- Couples the last link of a folding drive to a vacuum valve's gate carriage.
- Datum: link pin centre; x toward the carriage, y across, z along the pin.
- Link: 4 mm thick, 10 mm wide with a round end, on a 4.97 mm pin. It comes from the -x side and swings about 58 degrees.
- Carriage: flat face nominally at x = 10 mm, with M3 threads at y = ±8.5 mm. Welding changes each body's depth, so this distance must be set in every valve between 9.5 and 10.5 mm.
- The lowered gate passes at z = 4.7 mm.
- Loads: 260 N along x when locked. With the gate blocked, 5.5 bar on the 50 mm piston and 33 N from the bellows push the stem with 1,113 N, which is 1,290 N along its link at 30.5 degrees; 1,290 N × 17.5 / 50.4 mm = 450 N, at 39 degrees to x.
- Vacuum of 1e-9 mbar, 200 °C bake.
- Make 400 a year.

Setting the distance in each valve is what makes this a separate piece. Its back lies 9 mm from the pin, which leaves 0.5 to 1.5 mm for a shim picked at assembly. Cut into the carriage itself, the fork couldn't be adjusted.

It is milled from 304. The slot is 4.4 mm wide and gives the link 0.2 mm on each side. Its floor is 6 mm from the pin, 1 mm beyond the link's round end.

The two tines are 2.5 mm thick and 10 mm wide. A blocked gate pushes them sideways with 450 × sin 39° = 280 N, and 280 N × 6 mm / 83 mm³ is only 20 MPa, so strength doesn't set their size. Over the tines the fork is 9.4 mm high and ends level with the lowered gate.

The base is 26 mm wide and 3 mm thick. An M3 head of 5.5 mm at 8.5 mm from the centre clears the tine by 0.75 mm.

The model, in build123d:

```python
"""Tail fork. The origin is the link pin's centre, but here z points to the carriage, x runs across and y along the pin."""

from build123d import *

SCREW_HOLE = 3.4
HOLE_D = 5
LINK_W = 10
LINK_T = 4
UPPER_T = 2.5
SHEET_PLAY = 0.2
SLOT = LINK_T + 2 * SHEET_PLAY
FORK = SLOT + 2 * UPPER_T
THROAT = LINK_W / 2 + 1
TAIL_W = 26
TAIL_T = 3
TAIL_SCREWS = [(-8.5, 0), (8.5, 0)]

with BuildPart() as fork:
    with BuildSketch(Plane.XY.offset(THROAT)):
        Rectangle(TAIL_W, FORK)
    extrude(amount=TAIL_T)
    with BuildSketch(Plane.XY.offset(THROAT)), GridLocations(0, SLOT + UPPER_T, 1, 2):
        Rectangle(LINK_W, UPPER_T)
    extrude(amount=-THROAT - LINK_W / 2)
    with Locations(TAIL_SCREWS):
        Hole(SCREW_HOLE / 2)
    with Locations(Plane.XZ):
        Hole(HOLE_D / 2)

result = fork.part
```
